- Proximity electrode for one half of the shell round a robot's elbow bend.
- The shell's inside: a flat cheek, square to the bend's axis, out to 65 mm from that axis. There the wall turns through 90° on a radius of 60.5 and meets the other half at the seam. It also curves along the bend.
- Angles count about the bend's axis from the panel's centre line; there is room for 35° to either side.
- Screw bosses, Ø10.2, stand at the seam at −19°, 0° and 19°, 124 mm from the axis.
- Foam and a guard cover the electrode, reach about 2.5 mm past its free ends, and must stay 5 mm off the seam.
- One lead is soldered on at 60 mm from the axis, at 0°.
- 100 a year.

The wall curves two ways, and a sheet of foil would crease on it. Narrow strips don't: across 4.5 mm, on a radius of 125, the wall departs from flat by 4.5² / (8 × 125) = 0.02 mm. So the electrode is a fan of four fingers, laser-cut from 0.2 mm copper and rolled round the wall.

The fingers stand at ±9.5° and ±28.5°, which puts the three screw bosses midway between them. They wrap 82.6° and end about 7.8 mm from the seam, which leaves room for the guard's rim.

On the flat cheek an arc at radius 60, also 4.5 mm wide, ties the fingers together and gives the lead its solder point at 0°. The two inner fingers run on to radius 34 and sense across the cheek.

The model, in build123d:

```python
"""Root electrode."""

import math
from dataclasses import dataclass
from build123d import *

WALL = 2.5
ROOT_R = 63
ROOT_BEND = 66
ROOT_STEP = 19
FOIL = 0.2
STRIP = 4.5
WINDOW = 4


def polar(r, angle, z=0.0):
    return r * math.cos(math.radians(angle)), r * math.sin(math.radians(angle)), z


def root_bend(wall):
    return ROOT_BEND - 0.4 * wall


@dataclass(frozen=True)
class Layer:
    """depth: from the shell's wall."""
    name: str
    material: str
    finish: str
    depth: float
    thick: float


ELECTRODE = Layer("electrode", "copper", "copper", 0, FOIL)
FAN_FINGERS = [(k - 1.5) * ROOT_STEP for k in range(4)]
FAN_BRIDGE, FAN_SPOKE, FAN_WRAP, FAN_RIM = 60, 34, 85, 2.5


def finger_width(layer):
    return STRIP + 2 * FAN_RIM * (layer is not ELECTRODE)


def fan_face(layer, reach):
    half, foot = finger_width(layer) / 2, root_bend(WALL) - 1
    starts = [FAN_BRIDGE - half if a in FAN_FINGERS[::3] else FAN_SPOKE + STRIP / 2 - half for a in FAN_FINGERS]
    corner = lambda k, x, side: tuple((Rot(0, 0, FAN_FINGERS[k]) * Pos(x, side * half)).position)[:2]
    with BuildSketch() as sketch:
        if layer is ELECTRODE:
            Circle(FAN_BRIDGE + half)
            Circle(FAN_BRIDGE - half, mode=Mode.SUBTRACT)
            Polygon((0, 0), *[polar(2 * FAN_BRIDGE, a)[:2] for a in FAN_FINGERS[::3]], align=None, mode=Mode.INTERSECT)
        else:
            Polygon(*[corner(k, foot, side) for k in range(4) for side in (-1, 1)], *[corner(k, starts[k], side) for k, side in ((3, 1), (2, 1), (2, -1), (1, 1), (1, -1), (0, -1))], align=None)
            with Locations((FAN_BRIDGE, 0)):
                Rectangle(WINDOW, WINDOW, mode=Mode.SUBTRACT)
        for a, start in zip(FAN_FINGERS, starts):
            with Locations(Rot(0, 0, a) * Pos(start, 0)):
                Rectangle(reach - start, 2 * half, align=(Align.MIN, Align.CENTER))
    return sketch.sketch


def finger_radius(layer):
    return ROOT_R - WALL - layer.depth


def finger_wrap(layer):
    return FAN_WRAP - math.degrees(FAN_RIM / finger_radius(layer)) * (layer is ELECTRODE)


layer = ELECTRODE

with BuildPart() as part:
    extrude(fan_face(layer, root_bend(WALL)), amount=layer.thick)
    for a in FAN_FINGERS:
        with BuildSketch(Plane.YZ.rotated((0, 0, a)).offset(root_bend(WALL))):
            Rectangle(finger_width(layer), layer.thick, align=(Align.CENTER, Align.MIN))
        revolve(axis=Axis(polar(root_bend(WALL), a, finger_radius(layer)), polar(1, a - 90)), revolution_arc=finger_wrap(layer))

result = part.part
```
